A servo for radio-controlled models needs its name readable from above, on 200,000 units a year. The mark goes into a flat recess in the black plastic roof, 0.5 mm deep, with a floor of 10.7 × 16.3 mm and 0.3 mm corner radii; a round pad of 4 mm diameter reaches 0.55 mm into it at the middle of one long side. It is put on by hand and meets dust, greasy fingers and −10 to +55 °C.

Polyester film with its own adhesive stands grease and the temperature range, and a steel-rule die cuts it in one stroke. The name is to be printed on the film; its layout is still open.

The pad leaves 10.15 mm of clear floor in the short direction. A label of 9.7 × 16.0 mm fits beside it as a plain rectangle, with no notch to line up, and has roughly 0.15 to 0.25 mm of room at each edge for placing by hand. Corners of 0.5 mm clear the recess's 0.3 mm radii and leave no sharp tip to lift.

At 0.15 mm thick, the film lies 0.35 mm below the roof, where a sliding finger or tool does not catch its edge.

CAD program (CadQuery, mm):

```python
"""Label."""

import cadquery as cq

LABEL_SIZE = (9.7, 16.0)
LABEL_R = 0.5
LABEL_T = 0.15

result = (
    cq.Workplane("XY")
    .rect(*LABEL_SIZE)
    .extrude(LABEL_T)
    .edges("|Z")
    .fillet(LABEL_R)
)
```
